- Sits under the plastic top at each end of a tow vehicle. It backs that top against a leaning hand and, at the rear, carries the switches; 400 a year, all alike.
- Datum: seam between deck and end cover, vehicle centreline, deck top. Forward means toward the nose.
- It hangs from a steel beam whose underside is 10 below the deck and whose edge is 4 behind the seam. The beam has M5 threads 12 behind the seam, at ±60 and ±170.
- The cover's inner face is 2.6 below the deck at the seam and falls 2° forward.
- Six switches for 22.3 mm holes stand square to that slope, 32 forward, at ±25, ±75 and ±165.
- A light bracket, 54 forward, reaches up to 12 below the deck.
- Load: 200 N from a hand, anywhere.

The plate must step up from the beam to lie close under a sloping skin. Two shallow bends do it: a flat foot under the beam, a rise of about 6 mm, then a top parallel to the cover with a 0.8 mm gap. A pressed cover soon rests on metal, and the switches stand square to the surface.

It is laser cut and bent from 3 mm 5052-H32, which folds at a 3 mm inner radius and needs no coat indoors. The plate is 380 mm wide and ends 54 mm forward, where the light bracket begins.

The worst load is 200 N at a front corner. It pulls the foot away from the beam's edge, so the plate bends at its screws, 66 mm back. If only the 75 mm from the plate's end to midway between two screws carries it, less a 5.5 mm hole, the stress is 200 × 66/104 = 127 MPa. 5052-H32 typically yields at 190 MPa, so the plate holds. The front plate keeps its six unused holes, so there is one part to stock.

CAD program (OpenSCAD, mm):

```openscad
/* Switch plate. Backs a cover's top against a hand; at the rear it carries the switches, so that the cover lifts off without wires.
x = 0 is the vehicle's middle and z = 0 the ground, so the brief's datum lies at x = 310, z = 262; +x is forward. */

$fn = 96;
eps = 0.01;

SEAM_X = 310;  // side panels and deck meet the covers here
DECK_Z = 262;
DECK_T = 2;
COVER_WALL = 2.6;
CROWN_FALL = 2;
SWITCH_X = 342;
SWITCH_Y = 165;
BUTTON_Y = [-75, -25, 25, 75];
SWITCH_HOLE = 22.3;  // IEC 60947-5-1 panel hole
SWITCH_PLATE_X = [290, 308, 318, 364];  // foot, both bends and edge
SWITCH_PLATE_HALF = 190;
SWITCH_PLATE_T = 3;
SWITCH_PLATE_GAP = 0.8;
SWITCH_SCREW_X = 298;
SWITCH_SCREW_Y = [-170, -60, 60, 170];
CLEAR_M5 = 5.5;  // ISO 273 medium
BEAM_T = 8;
BEAM_Z = DECK_Z - DECK_T - BEAM_T;

function unit(v) = v / norm(v);
function left(v) = [-v.y, v.x];

// Arc of radius r that rounds the corner p on the way from a to b.
function rounded(a, p, b, r, steps = 12) =
    let (
        u = unit(a - p),
        v = unit(b - p),
        half = acos(u * v) / 2,
        centre = p + unit(u + v) * r / sin(half),
        from = p + u * r / tan(half) - centre,
        start = atan2(from.y, from.x),
        sweep = sign(cross(-u, v)) * (180 - 2 * half)
    )
    [for (i = [0:steps]) let (w = start + sweep * i / steps) centre + r * [cos(w), sin(w)]];

// Section of a bent sheet: one face runs through the points, the metal lies to their left; r is the inner radius.
module folded(points, t, r) {
    n = len(points) - 1;
    ways = [for (i = [0:n - 1]) unit(points[i + 1] - points[i])];
    other = [for (i = [0:n])
        let (a = left(ways[max(i - 1, 0)]), b = left(ways[min(i, n - 1)]))
        points[i] + (a + b) * t / (1 + a * b)];
    polygon([
        points[0],
        for (k = [1:n - 1])
            each rounded(points[k - 1], points[k], points[k + 1],
                         cross(ways[k - 1], ways[k]) > 0 ? r + t : r),
        points[n],
        other[n],
        for (k = [n - 1:-1:1])
            each rounded(other[k + 1], other[k], other[k - 1],
                         cross(ways[k - 1], ways[k]) > 0 ? r : r + t),
        other[0]
    ]);
}

// Hole down the z axis, open at both ends.
module drilled(d, depth) {
    translate([0, 0, -depth - eps])
        cylinder(d = d, h = depth + 2 * eps);
}

// A switch's place on the sloping top of a cover.
module on_cover(y) {
    translate([SWITCH_X, y, DECK_Z - (SWITCH_X - SEAM_X) * tan(CROWN_FALL)])
        rotate([0, CROWN_FALL, 0])
            children();
}

SWITCH_SPOTS = [-SWITCH_Y, each BUTTON_Y, SWITCH_Y];
SWITCH_DROP = COVER_WALL + SWITCH_PLATE_GAP;

foot = SWITCH_PLATE_X[0];
low = SWITCH_PLATE_X[1];
high = SWITCH_PLATE_X[2];
edge = SWITCH_PLATE_X[3];
top = DECK_Z - SWITCH_DROP / cos(CROWN_FALL);
section = [
    for (x = [edge, high]) [x, top - (x - SEAM_X) * tan(CROWN_FALL)],
    [low, BEAM_Z],
    [foot, BEAM_Z]
];

difference() {
    rotate([90, 0, 0])
        linear_extrude(height = 2 * SWITCH_PLATE_HALF, center = true)
            folded(section, SWITCH_PLATE_T, SWITCH_PLATE_T);

    for (y = SWITCH_SCREW_Y)
        translate([SWITCH_SCREW_X, y, BEAM_Z])
            drilled(CLEAR_M5, SWITCH_PLATE_T);

    for (y = SWITCH_SPOTS)
        on_cover(y)
            translate([0, 0, 1 - SWITCH_DROP])
                drilled(SWITCH_HOLE, SWITCH_PLATE_T + 2);
}
```
